Our oven door has a square window of three glass panes, each 316 x 316 x 5, with a clear view of 286 x 286. Two frames keep the panes apart, and each frame is made of four equal members. Please design the member.

Sponge seals, squeezed to 2 mm, lie on both faces of every pane. Posts clamp the whole pack to 57 mm from first seal to last, with about 1300 N in total. Sleeves around the posts begin 158.5 from the window's middle. The inner pane sees 200 °C, so the air between the panes expands with every heating. That air may go into the door's insulation space. The members are welded into a frame and stay visible through the glass. 4800 members a year.

Three panes and six seals use 27 of the 57 mm, so each frame is 15 high. Square 304 tube, 15 x 15 with a 1 mm wall, gives that height without machining, and its flat faces seat the seals.

Sawn at 45 degrees, each member is 316 long outside and 286 inside. Four form a frame that follows the pane's edge, leaves the full view open and clears the posts' sleeves by 0.5 mm. The clamp load is slight for the tube: 1300 N on some 2400 mm² of wall is about 0.5 MPa.

A sealed frame would load the glass each time the air warmed. Two 3 mm holes, 200 apart, therefore pass through both walls of the tube. They let the air between the panes out into the door, and also vent the tube itself during welding. Electrolytic cleaning after welding takes the heat tint off the visible seams and passivates them; passivating alone would leave the tint.

CAD program (FreeCAD, mm):

```python
"""Pane spacer. Its breathers vent the welded frame, and let the air between the panes expand into the door."""

import FreeCAD as App
import Part
from FreeCAD import Vector

RIGHT = Vector(1, 0, 0)
UP = Vector(0, 0, 1)
INOX = 1.0
SIGHT = 286
PANE = 316
SPACER = 15
BREATHER_D, BREATHER_PITCH = 3, 200  # through the spacers

BREATHERS = [Vector(SIGHT / 2 + SPACER, s * BREATHER_PITCH / 2, SPACER / 2) for s in (-1, 1)]  # on a spacer's outer wall


def drill(piece, places, d, reach=16):
    """Holes along x through the piece, one at each place."""
    for p in places:
        piece = piece.cut(Part.makeCylinder(d / 2, 2 * reach, p - RIGHT * reach, RIGHT))
    return piece


def mitre(member, half_w, half_h):
    """Cuts a frame's member on the +x side to 45 degrees through the frame's corners."""
    corners = [Vector(half_w + u, s * (half_h + u), -50) for u, s in ((-50, -1), (50, -1), (50, 1), (-50, 1))]
    return member.common(Part.Face(Part.makePolygon(corners + corners[:1])).extrude(UP * 100))


spacer = Part.makeBox(SPACER, 2 * PANE, SPACER, Vector(SIGHT / 2, -PANE, 0))
spacer = spacer.cut(
    Part.makeBox(SPACER - 2 * INOX, 2 * PANE, SPACER - 2 * INOX, Vector(SIGHT / 2 + INOX, -PANE, INOX))
)
spacer = mitre(spacer, SIGHT / 2, SIGHT / 2)
spacer = drill(spacer, BREATHERS, BREATHER_D)

result = spacer
Part.show(result)
```
